- Lower foot of a flying toy's spinning core: holds the lower bearing bush and the foot of a light hoop, and limits how far the motor's rotor can drop.
- Datum: ball centre, z up.
- Spine tube, 2.99 mm, comes from above and ends at z = −39.2.
- Bronze bush, 4 x 2 mm, z = −41.2 to −39.2; a washer runs on its lower face.
- Motor bearing above: lower face at z = −16.1. Its inner ring reaches 1.85 mm radius; the shield beyond turns and lies 0.15 mm deeper. It needs 0.2 mm of float.
- Hoop: tenon 1.4 x 3 mm pushed in from above, outer face x = 6, shoulder z = −38.6, with a 0.4 mm outward barb 2 mm lower; cemented with ABS cement.
- In a landing the rotor's 2.4 g strikes the upper end.
- 200,000 a year.

This is a long, thin tube, 24.8 mm by 4.9 mm, and the mould's long pin needs draft. A bore that widens downward would leave the spine loose at the foot. So only the top 2 mm fits at 3.04 mm. Below that the bore opens by 0.5° a side, and three narrow ribs carry the spine down to the bush.

The small draft also leaves a shoulder that bears on about 2 mm² of the chamfered bush and takes the rotor's blow in a landing. The nose narrows to 4.2 mm and stops 0.2 mm below the bearing, where it can meet only the inner ring.

The bush is pressed into a 3.96 mm seat and stands 0.1 mm proud for the washer. A side lug, 2 mm high, has an eye 1.95 mm deep, so the barb can pass before it springs outward. The hoop then sets the sleeve's angle. ABS takes the cement, and two plates part under the lug.

The part in build123d (millimetres):

```python
"""Sleeve."""

import functools
import math
from build123d import *

draft = 1
least_draft = 0.8
slip_play = 0.04  # a pilot that slides on the stator tube
boss_z = 42
bush_d = 4
bush_h = 2
bush_tight = 0.04
washer_t = 0.3
end_float = 0.5  # room for the mouldings' scatter and for a warm core
upper_bush_z = boss_z - washer_t - bush_h
lower_bush_z = -boss_z + washer_t + end_float
floor_z = (-4.6, -3.6)
head_z = 32.6
tube_d = 3
tube_room = 1.1  # between the tube's upper end and the upper bush, so that the tube does not drive that bush out in a landing
tube_z = (lower_bush_z + bush_h, upper_bush_z - tube_room)
carrier_flange = 1.3
carrier_seat = 4.2
stator_top = floor_z[0] - carrier_flange
shoulder_z = stator_top - carrier_seat
motor_bearing = (tube_d, 6, 2.5)  # MR63-ZZ: bore, outside, width
bearing_gap = 1
bell_end_z = shoulder_z - 2 * motor_bearing[2] - bearing_gap
sleeve_d, sleeve_nose_d, sleeve_land = 4.9, 4.2, 2
sleeve_ribs, sleeve_rib_w = 3, 0.4  # they carry the drafted bore on the tube, right down to the bush
sleeve_bore_draft = 0.5  # it leaves a shoulder on the bush, which takes the rotor in a landing
rotor_float = 0.2  # the bush stops on the tube's end, and keeps the sleeve clear of the motor's bearings
foot_d, foot_top = 6, -38.6
hoop_w = 3
tenon_t = 1.4
tenon_barb = 0.4
tenon_play = 0.15
tenons = [(15.3, head_z), (6, foot_top)]  # outer face and shoulder
lug_wall, lug_h = 1, 2


def lean(height, angle=least_draft):
    """How far a drafted wall of that height leans."""
    return height * math.tan(math.radians(angle))


def turned(*points):
    """A body of revolution about Z, from the corners (radius, height) of its section."""
    with BuildPart() as body:
        with BuildSketch(Plane.XZ):
            Polygon(*points, align=None)
        revolve(axis=Axis.Z)
    return body.part


def pin(d, z0, z1, taper=0.0, mouth=0.0):
    """A round pin or hole from z0 to z1. It widens by the angle taper, and has a lead-in at z0."""
    way = math.copysign(1, z1 - z0)
    start = [(d / 2 + mouth, z0), (d / 2, z0 + way * mouth)] if mouth else [(d / 2, z0)]
    return turned((0, z0), *start, (d / 2 + lean(abs(z1 - z0), taper), z1), (0, z1))


def eye(x, z):
    """The hole for one of the hoop's tenons; the room that lets the barb pass is on its inner side."""
    with BuildPart() as hole:
        with BuildSketch(Plane.XY.offset(z)):
            with Locations((x, 0)):
                Rectangle(tenon_t + tenon_barb + tenon_play, hoop_w + tenon_play, align=(Align.MAX, Align.CENTER))
        extrude(amount=-lug_h)
    return hole.part


def lug(x, z, reach):
    """An arm from the radius reach out round an eye."""
    with BuildPart() as arm:
        with BuildSketch(Plane.XY.offset(z)) as plan:
            with Locations((reach, 0)):
                Rectangle(x + lug_wall - reach, hoop_w + tenon_play + 2 * lug_wall, align=(Align.MIN, Align.CENTER))
            fillet(plan.vertices().group_by(Axis.X)[-1], lug_wall)
        extrude(amount=-lug_h)
        add(eye(x, z), mode=Mode.SUBTRACT)
    return arm.part


@functools.cache
def make_sleeve():
    """It slides on the tube and is free to turn until the hoop's tenon clocks it."""
    top, bottom = bell_end_z - rotor_float, lower_bush_z + 0.1
    with BuildPart() as bore:
        add(pin(tube_d + 3 * slip_play, top - sleeve_land, tube_z[0], sleeve_bore_draft))
        for k in range(sleeve_ribs):
            with BuildSketch(Plane.YZ.rotated((0, 0, 360 * (k + 0.5) / sleeve_ribs)).offset((tube_d + slip_play) / 2)):
                with Locations((0, tube_z[0])):
                    Trapezoid(sleeve_rib_w + 2 * lean(top - tube_z[0], 0.6), top - tube_z[0], 90.6, align=(Align.CENTER, Align.MIN))
            extrude(amount=1, mode=Mode.SUBTRACT)
        add(pin(tube_d + slip_play, top, top - sleeve_land, mouth=0.1))
    with BuildPart() as sleeve:
        add(turned((0, top), (sleeve_nose_d / 2, top), (sleeve_d / 2, top - 0.6), (sleeve_d / 2 + lean(top - foot_top - 1.6, least_draft), foot_top + 1), (foot_d / 2 - lean(lug_h, draft), foot_top),
                   (foot_d / 2, foot_top - lug_h), (foot_d / 2 - 0.1, bottom), (0, bottom)))
        add(lug(*tenons[1], 0))
        add(bore.part, mode=Mode.SUBTRACT)
        add(pin(bush_d - bush_tight, bottom, tube_z[0], mouth=0.2), mode=Mode.SUBTRACT)
    return sleeve.part


result = make_sleeve()
```
